A rectangular vacuum chamber is built from two halves, a back wall and a front flange. Design the upper half: the roof and the upper part of both side walls.

- Inside: 711 mm wide, 305 mm from roof to the joint with the lower half, 602 mm between back wall and flange. The flange's opening has 12.7 mm corner radii.
- Pressure: vacuum inside, 0.1013 N/mm² outside, at up to 220 °C.
- Frames of ribs surround the chamber every 100 mm, starting 100 mm from the back wall. Each passes about 375 N·m round a corner, together with the wall.
- Plain spans may use two thirds of the hot proof stress.
- Shelf rails cross the side joints 82 and 527 mm from the back wall and bear 1 kN in all.
- All joints must be vacuum tight, and no surface may give off gas.
- Production is 150 a year.

Air pressure on the strips between the ribs sets the wall. In stainless 304, two thirds of the hot proof stress is 82 MPa. With 2.66 mm sheet a strip sees 0.1013 x 100² / (2 x 2.66²) = 72 MPa. The next thinner gauge, 2.28 mm, would reach 97 MPa.

The half is one sheet with two bends, so the only lengthwise seams lie at mid-height of the side walls. There they are straight, away from the corners, and a torch reaches them from inside. TIG welding makes them tight.

The bends have a 12.7 mm inside radius. It matches the flange's opening, leads the frames' bending round the corner more gently than a sharp fold, and wipes clean. Laser cutting and folding suit 150 a year without special tools. The steel is passivated after welding and left bare, since paint would give off gas under vacuum.

CAD program (build123d, mm):

```python
"""Chamber top. The roof and half of each side wall, along y; its outside is on z = 0."""

from build123d import *

GA12 = 2.66
ROOM_W, ROOM_H, ROOM_D = 711, 610, 610
WALL = GA12
COVE = 12.7  # inside radius of the long corners, round which the ribs' moment passes
SHELL_W, SHELL_H, SHELL_R = ROOM_W + 2 * WALL, ROOM_H + 2 * WALL, COVE + WALL
FLANGE_T = 8
SHELL_L = ROOM_D - FLANGE_T

with BuildPart() as half:
    with BuildSketch(Plane.XZ):
        with Locations((0, -SHELL_H / 2)):
            RectangleRounded(SHELL_W, SHELL_H, SHELL_R)
            RectangleRounded(ROOM_W, ROOM_H, COVE, mode=Mode.SUBTRACT)
        Rectangle(2 * SHELL_W, SHELL_H, mode=Mode.INTERSECT)
    extrude(amount=SHELL_L / 2, both=True)

result = half.part
```
